Two facing halves on a horizontal M8 bolt let a drum's holder tilt and lock; this is the half that carries the holder's vertical shaft. The shaft's axis lies 25 mm to the side of the bolt's axis and 10 mm behind the plane where the halves meet. Its foot is 13.02 mm in diameter and 33 mm long, with a 45 degree cone above it. The joint must lock in steps of 15 degrees or less and hold 5 N m about the bolt, with 1,250 N of bolt tension. When the nut is slackened, a coil spring 15 mm across, sunk 9.5 mm into each half, parts them by 1.9 mm. The other half will copy the locking face. Visible and plated; 20,000 a year.

Plain faces would hold only about 3 N m at this bolt tension, so the halves lock with teeth. Zinc die casting forms them at no extra cost, since they face the mould's pull.

The teeth are radial, with a pitch of 10 degrees, in a ring from 27 to 33.8 mm across. One tooth points straight at the socket. The other half needs a gap there, so its copy of the ring is turned by half a pitch, 5 degrees; otherwise the shaft could not lock upright. They mesh about 1.5 mm deep at the rim, less than the 1.9 mm by which the halves part. Their flanks slope at about 46 degrees and hold some 19 N m before friction.

Inside the ring, a 27 mm pocket takes the spring and leaves a 4 mm floor under the bolt's pull. Two lobes of the pocket core out the thick corners beside the socket, at the cost of a few teeth.

The socket is 24 mm across and 35 mm tall, bored through at 13 mm for a press fit and countersunk for the shaft's cone, which sets the height. Two 3 mm pin holes, one right through, secure the shaft.

CAD program (FreeCAD, mm):

```python
"""Basket tilter."""

from math import asin, copysign, cos, degrees, pi, radians, sin, sqrt, tan

import FreeCAD as App
import Part
from FreeCAD import Vector

DRAFT = 1.5  # on the die castings
PIN_D = 3
OFFSET_X, OFFSET_Y = 25, 10  # from each socket's axis to the bolt, and to the teeth
DISC_D, DISC_T, POCKET_D, POCKET_FLOOR = 35, 13.5, 27, 4
CROWN_D, CROWN_H, CROWN_R = 21, 1.5, 50  # the disc's domed back, flat under the nut's washer
LOBE_W = 5
SHORT_LOBE = (37, 19.5)
TEETH, TOOTH_SLOPE, TOOTH_ROOT = 36, 0.045, 1.25  # half the height for each mm of radius, and the root's depth in such halves
SOCKET_D = 24
SOCKET_DOWN = 33
SHAFT_PIN_Z, SHAFT_STUD_Z = 10, -8
BOLT_D = 8
SHAFT_FOOT_D = 13
SHAFT_CONE = 1
X, Y, Z = Vector(1, 0, 0), Vector(0, 1, 0), Vector(0, 0, 1)


def polar(r, angle, z=0):
    return Vector(r * cos(radians(angle)), r * sin(radians(angle)), z)


def radius_arc(start, end, radius):
    """The shorter arc in an XY plane; it bulges to the left of its way, or to the right if the radius is negative."""
    chord = end - start
    sagitta = abs(radius) - sqrt(radius**2 - (chord.Length / 2) ** 2)
    side = Vector(-chord.y, chord.x, 0).normalize()
    middle = (start + end) * 0.5 + side * copysign(sagitta, radius)
    return Part.Arc(start, middle, end).toShape()


def toothed_ring():
    """Pointed radial teeth about z; each gap is a wedge that runs out at the centre, so the flanks of both halves bear all over, and its root is relieved."""
    r = DISC_D / 2 - 0.6
    ring = Part.makeCone(r, r - 4 * tan(radians(DRAFT)), 4, Vector(0, 0, -3))
    sections = []
    for r in (POCKET_D / 2 - 1, DISC_D / 2):
        w, h = r * tan(pi / TEETH), r * TOOTH_SLOPE
        outline = [(0, -TOOTH_ROOT * h), (0.25 * w, -0.5 * h), (2 * w, 3 * h), (-2 * w, 3 * h), (-0.25 * w, -0.5 * h)]
        sections.append(Part.makePolygon([Vector(r, y, z) for y, z in outline + outline[:1]]))
    gap = Part.makeLoft(sections, True, True)
    return ring.cut([gap.rotated(Vector(), Z, i * 360 / TEETH) for i in range(TEETH)])


def lobe_arcs(angle, reach, blend):
    """The arcs of a pocket lobe, anticlockwise, from where its blend leaves the pocket's circle to where it returns.

    Each is a centre, a radius, and the angles of its start and end.
    """
    r, w = POCKET_D / 2, LOBE_W / 2
    spread = degrees(asin((w + blend) / (r + blend)))
    return [
        (polar(r + blend, angle - spread), blend, angle + 180 - spread, angle + 90),
        (polar(reach - w, angle), w, angle - 90, angle + 90),
        (polar(r + blend, angle + spread), blend, angle - 90, angle - 180 + spread),
    ]


def drafted_pocket(arcs, depth, taper):
    """A solid from its mouth at z = 0 to a narrower floor at z = depth; straight walls join the arcs."""
    inset = depth * tan(radians(taper))
    ends = []
    for centre, r, start, end in arcs:
        floor_r = r - inset if end > start else r + inset
        ends.append([(centre + polar(r, a), centre + polar(floor_r, a, depth)) for a in (start, end)])
    walls = []
    for (centre, _, start, end), (first, (a, b)), ((d, c), _) in zip(arcs, ends, ends[1:] + ends[:1]):
        walls.append(Part.makeLine(*first).revolve(centre, Z, end - start))
        if (d - a).Length > 1e-6:
            walls.append(Part.Face(Part.makePolygon([a, b, c, d, a])))
    caps = []
    for z in (0, depth):
        rim = [e for wall in walls for e in wall.Edges if abs(e.CenterOfMass.z - z) < 1e-6]
        caps.append(Part.Face(Part.Wire(rim)))
    shell = Part.makeShell(walls + caps)
    shell.sewShape()
    return Part.makeSolid(shell)


def tilter_half(flank, phase, lower_lobe):
    """A socket along z, blended into a toothed disc that faces +y; flank is the drafted side view of both."""
    back = OFFSET_Y - DISC_T + CROWN_H
    front = OFFSET_Y - 1
    socket_r, blend = SOCKET_D / 2, 5
    k = socket_r / (socket_r + blend)
    back_x = -sqrt((socket_r + blend) ** 2 - (back - blend) ** 2)
    front_x = -sqrt((socket_r + blend) ** 2 - (front + blend) ** 2)
    z = -2 * SOCKET_DOWN
    back_end = Vector(-OFFSET_X - DISC_D, back, z)
    back_blend = Vector(back_x, back, z)
    socket_back = Vector(k * back_x, k * (back - blend), z)
    socket_front = Vector(k * front_x, k * (front + blend), z)
    front_blend = Vector(front_x, front, z)
    front_end = Vector(-OFFSET_X - DISC_D, front, z)
    plan = Part.Wire([
        Part.makeLine(back_end, back_blend),
        radius_arc(back_blend, socket_back, blend),
        Part.Arc(socket_back, Vector(socket_r, 0, z), socket_front).toShape(),
        radius_arc(socket_front, front_blend, blend),
        Part.makeLine(front_blend, front_end),
        Part.makeLine(front_end, back_end),
    ])
    half = Part.Face(plan).extrude(Vector(0, 0, 4 * SOCKET_DOWN)).common(flank)
    rims = [e for e in half.Edges if e.CenterOfMass.x < -OFFSET_X - 1 and abs(e.CenterOfMass.y) > 1]
    half = half.makeFillet(1.5, rims)

    flat_rim = Vector(-OFFSET_X + CROWN_D / 2, back - CROWN_H, 0)
    crown_rim = Vector(-OFFSET_X + DISC_D / 2 - 2, back, 0)
    crown = Part.Wire([
        radius_arc(flat_rim, crown_rim, -CROWN_R),
        Part.makePolygon([
            crown_rim,
            Vector(-OFFSET_X, back, 0),
            Vector(-OFFSET_X, back - CROWN_H, 0),
            flat_rim,
        ]),
    ])
    crown = Part.Face(crown).revolve(Vector(-OFFSET_X, 0, 0), Y, 360)
    ring = toothed_ring()
    ring.Placement = App.Placement(
        Vector(-OFFSET_X, OFFSET_Y, 0),
        App.Rotation(X, -90) * App.Rotation(Z, phase * 360 / TEETH),
    )
    half = half.fuse(crown).fuse(ring)

    # for the spring; two lobes core out the corners beside the socket
    blend = 1.5
    lower = lobe_arcs(-lower_lobe[0], lower_lobe[1], blend)
    upper = lobe_arcs(SHORT_LOBE[0], SHORT_LOBE[1], blend)
    near = (Vector(), POCKET_D / 2, lower[-1][3] + 180, upper[0][2] - 180)
    far = (Vector(), POCKET_D / 2, upper[-1][3] + 180, lower[0][2] + 180)
    depth = DISC_T + 1 - POCKET_FLOOR
    pocket = drafted_pocket(lower + [near] + upper + [far], depth, 2)
    pocket = pocket.makeFillet(1, [e for e in pocket.Edges if abs(e.CenterOfMass.z - depth) < 1e-6])
    pocket.Placement = App.Placement(Vector(-OFFSET_X, OFFSET_Y + 1, 0), App.Rotation(X, 90))
    return half.cut(pocket)


machined = True

# widest at y = 0, and drafted both ways from there
r, y = DISC_D / 2, SOCKET_D / 2 + 1
end_r = r - y * tan(radians(DRAFT))
section = [(-y, -end_r), (0, -r), (y, -end_r), (y, end_r), (0, r), (-y, end_r), (-y, -end_r)]
straight = Part.Face(Part.makePolygon([Vector(-OFFSET_X, a, b) for a, b in section]))
straight = straight.extrude(Vector(OFFSET_X + SOCKET_D, 0, 0))
section = [(-y, 0), (-y, -end_r), (0, -r), (y, -end_r), (y, 0), (-y, 0)]
rounded = Part.Face(Part.makePolygon([Vector(-OFFSET_X, a, b) for a, b in section]))
rounded = rounded.revolve(Vector(-OFFSET_X, 0, 0), Y, 180)

half = tilter_half(straight.fuse(rounded), 0.5, SHORT_LOBE)
bolt_r = BOLT_D / 2 + 0.2
for direction in (Y, -Y):
    half = half.cut(
        Part.makeCone(
            bolt_r, bolt_r + POCKET_FLOOR * tan(radians(2)), POCKET_FLOOR, Vector(-OFFSET_X, 0, 0), direction
        )
    )
if machined:
    foot_r = SHAFT_FOOT_D / 2
    half = half.cut(Part.makeCylinder(foot_r, 2 * SOCKET_DOWN, Vector(0, 0, -SOCKET_DOWN)))
    half = half.cut(
        Part.makeCone(foot_r, foot_r + 2 * SHAFT_CONE, 2 * SHAFT_CONE, Vector(0, 0, DISC_D / 2 - SHAFT_CONE))
    )
    half = half.cut(Part.makeCylinder(PIN_D / 2, 2 * SOCKET_D, Vector(0, -SOCKET_D, SHAFT_PIN_Z), Y))
    half = half.cut(Part.makeCylinder(PIN_D / 2, SOCKET_D, Vector(0, 0, SHAFT_STUD_Z), X))

result = half.removeSplitter()
Part.show(result)
```
